Every delivery robot needs a small plate for its type and serial number, readable from the front; that is 1,000 a year. It goes on a flat, upright plastic face, on a free field 58 mm wide and 43 mm high, between a sonar's rubber rim, the face's outer edge and the edge of a camera recess above. The face is wiped daily, and nothing may catch the cloth. There is no load.

The plate only has to carry text and lie flat. I cut it by laser from 0.5 mm ABS sheet, which needs no tool and can be cut in small batches as serial numbers come up.

At 49 x 34 mm it leaves 9 mm of the field free in each direction, so it can be placed by eye without touching the sonar's rim or the recess. The thin sheet leaves little edge for a cloth to catch, and the corners are rounded to 2 mm, because a sharp corner is where a stuck plate starts to lift.

It has no holes: adhesive on the flat face is enough for a part without load, and screws would leave heads to wipe round.

The part in build123d (millimetres):

```python
"""Tag plate."""

from build123d import *

TAG = (49, 34, 0.5)


def outline(plane, *corners):
    """A polygon on the plane; a third number rounds that corner."""
    with BuildSketch(plane) as sketch:
        Polygon(*[corner[:2] for corner in corners], align=None)
        for u, v, *radius in corners:
            if radius and radius[0] > 0:
                fillet(sketch.vertices().sort_by_distance((u, v, 0))[0], radius[0])
    return sketch.sketch.face()


def window(plane, u0, u1, v0, v1, r=0, r_far=None):
    """A rectangle between these limits, with round corners; r_far is for those at v1."""
    r_far = r if r_far is None else r_far
    return outline(plane, (u0, v0, r), (u1, v0, r), (u1, v1, r_far), (u0, v1, r_far))


with BuildPart() as tag:
    extrude(window(Plane.XY, -TAG[0] / 2, TAG[0] / 2, -TAG[1] / 2, TAG[1] / 2, 2), amount=TAG[2])

result = tag.part
```
